Inside a tilting sight barrel, a 10 mm glass cube sends part of the incoming light straight up to a camera; this part hangs the cube in the beam and sets its angle. From the beam's axis, the barrel's flat top is at 20 mm and has a 15 mm bore centred over the cube, through a wall less than 3 mm thick. The cube's centre lies on the axis, and its front and rear faces must stay open to the beam. The camera's board sits at 22 mm; its round sensor, 6.5 mm across, reaches 1.8 mm below the board. Two M2 screws, 9.7 mm to either side across the beam, hold the camera to the barrel. The cube weighs 2.5 g, and stray light must not reach the sensor. One per instrument, 4,000 a year.

Most of this part is round, so it is turned from 6061-T6 bar; the slot and the screw holes follow in one set-up, because the angle between them is the angle of the cube. Matt black paint in the 7 mm bore, the only part of the holder that the sensor sees, keeps stray light off it. All else is masked: a coat of just 0.02 mm a side would use up the stem's 0.04 mm of play in the barrel.

The stem is 14.96 mm across for the 15 mm bore. The barrel's wall is too thin to hold it upright, so a flange of 24.4 mm, 2 mm thick, squares it on the top face and fills the gap below the camera.

A slot 10.1 mm wide and 3 mm deep takes the top of the cube between two cheeks. It runs along the beam, so the cube's front and rear faces stay open. Glue at the cheeks holds the cube, which is pressed up against the slot's roof and flat against one cheek until it sets; left loose in the 0.1 mm of play, it could turn about 0.6 degrees either way. A 7 mm bore carries the light up and admits the sensor. The camera's screws pass 2.1 mm holes in the flange and so set the holder's angle within about 0.3 degrees, with no further fastener.

The model, in CadQuery:

```python
"""Splitter holder."""

import cadquery as cq

BARREL_Z = 20
CUBE, HOLDER_D, CAMERA_X, CAMERA_Z = 10, 15, 9.7, 22

CAMERA_SCREWS = [(-CAMERA_X, 0), (CAMERA_X, 0)]
SPLITTER_HOLDER = [
    (7 / 2, CUBE / 2 - 3),
    ((HOLDER_D - 1) / 2, CUBE / 2 - 3),
    ((HOLDER_D - 0.04) / 2, CUBE / 2 - 2.5),
    ((HOLDER_D - 0.04) / 2, BARREL_Z),
    (CAMERA_X + 2.5, BARREL_Z),
    (CAMERA_X + 2.5, CAMERA_Z),
    (7 / 2, CAMERA_Z),
]


def make_splitter_holder():  # its slot keys the cube, and the camera's two screws key it to the barrel
    holder = cq.Workplane("XZ").polyline(SPLITTER_HOLDER).close().revolve(360, (0, 0, 0), (0, 1, 0))
    slot = cq.Workplane("XY").box(CUBE + 0.1, 2 * HOLDER_D, CUBE / 2, centered=(True, True, False))
    screws = (
        cq.Workplane("XY", origin=(0, 0, BARREL_Z))
        .pushPoints(CAMERA_SCREWS)
        .circle(2.1 / 2)
        .extrude(CAMERA_Z - BARREL_Z)
    )
    return holder.cut(slot).cut(screws)


result = make_splitter_holder()
```
